A slide's housing travels 100 mm, and its rod, switch leads and tubes need a cover that moves with it; 25 a year.

Datum: the housing's top face, rear end, centre line; x forward, z up, mm; right and left as seen from the front. The housing is 145 long and 38 wide, with M4 threads in its top at x 72, 12.5 to the right, and at x 102, 12.5 to the left.

- **Ahead:** a bracket of the same width adds 80, and ends in an upright plate, whose rear face stands at x 225 and rises to z 109.
- **Behind:** the rod's fixed anchor stands 6 to 106 away, is 12 thick, and has a nut 6 beyond.
- **Right:** switches lie flush in the housing's side and their leads run along it. A fixed beam lies below z -57.
- **Left:** air fittings at x 13 and 132 reach 39 from the centre line, take a 4 mm tube each, and are adjusted by hand. A fixed stop lug reaches 36 from the centre line, with its top at z -41.

No load but its own weight.

Folded sheet is the natural cover. I use 5052 aluminium, 1.52 mm thick, because it bends without cracking and adds little to the moving mass.

It is 405 mm long: 224 mm forward, over housing and bracket, and 181 mm to the rear. Its front edge stops 1 mm short of the bracket's upright plate. The screw holes give only 0.25 mm of play, so without this gap a hood cut slightly long would not fit. At full stroke the anchor and its nut end 124 mm behind the housing, so they stay covered.

The two sides differ. On the right the flange runs the full length and hangs 56 mm, over the switches and their leads, and ends 2.5 mm above the beam. The 50 mm width leaves about 4.5 mm beside the housing for the leads.

On the left there is a flange only along the rear 170 mm, which ends short of the first air fitting, so both throttles stay open to a screwdriver. It hangs 40 mm and passes 2.5 mm above the stop lug.

The hood does not cover the air tubes: they start at the fittings' ends, 17 mm outside its left edge. I cover both with a spiral wrap for 4 mm tube from the fittings on, which moves with them and leaves the throttles free. The model does not have this wrap yet: order it with the hood, and put it on before the slide runs.

Two M4 screws through the top hold it, so it lifts off without touching the slide.

CAD program (CadQuery, mm):

```python
"""Hood."""

import cadquery as cq

CLEAR = {3: 3.4, 4: 4.5, 5: 5.5, 6: 6.6, 8: 9, 10: 11, 12: 13.5, 16: 17.5}
PANEL_R = 1.9
SLIDE_L = 145
SLIDE_TOP = 41
BACK_SCREWS = [(72, 12.5), (102, -12.5)]
TALL_FOOT = 80
HOOD_L, HOOD_W, HOOD_SIDE, HOOD_BACK, HOOD_T = 405, 50, 56, (170, 40), 1.52

HOOD_FRONT = SLIDE_L + TALL_FOOT - 1  # leaves a gap of 1 to the bracket's upright plate


def make_hood():
    """Covers the slide's rod and switch leads; the air tubes need a spiral wrap, which is not drawn here. x = 0 is the housing's rear end, +y is right, and the housing's top face lies at z = 41, not 0."""
    half, top, rear = HOOD_W / 2, SLIDE_TOP + HOOD_T, HOOD_FRONT - HOOD_L
    bottom, bend = top - HOOD_SIDE, PANEL_R + HOOD_T

    inside = (
        cq.Workplane("XY", origin=(rear, 0, bottom))
        .box(HOOD_L, HOOD_W - 2 * HOOD_T, HOOD_SIDE - HOOD_T, centered=(False, True, False))
        .edges("|X and >Z")
        .fillet(PANEL_R)
    )
    # the left side is open in front of the back panel and below it
    front_opening = cq.Workplane("XY", origin=(rear + HOOD_BACK[0], -half - 1, bottom - 1)).box(
        HOOD_L - HOOD_BACK[0] + 1, bend + 1, HOOD_SIDE + 2, centered=False
    )
    lower_opening = cq.Workplane("XY", origin=(rear - 1, -half - 1, bottom - 1)).box(
        HOOD_BACK[0] + 2, bend + 1, HOOD_SIDE - HOOD_BACK[1] + 1, centered=False
    )

    return (
        cq.Workplane("XY", origin=(rear, 0, bottom))
        .box(HOOD_L, HOOD_W, HOOD_SIDE, centered=(False, True, False))
        .edges("|X and >Z")
        .fillet(bend)
        .cut(inside)
        .cut(front_opening)
        .cut(lower_opening)
        .faces(">Z")
        .workplane(origin=(0, 0, top))
        .pushPoints(BACK_SCREWS)
        .hole(CLEAR[4], 2 * HOOD_T)
    )


result = make_hood()
```
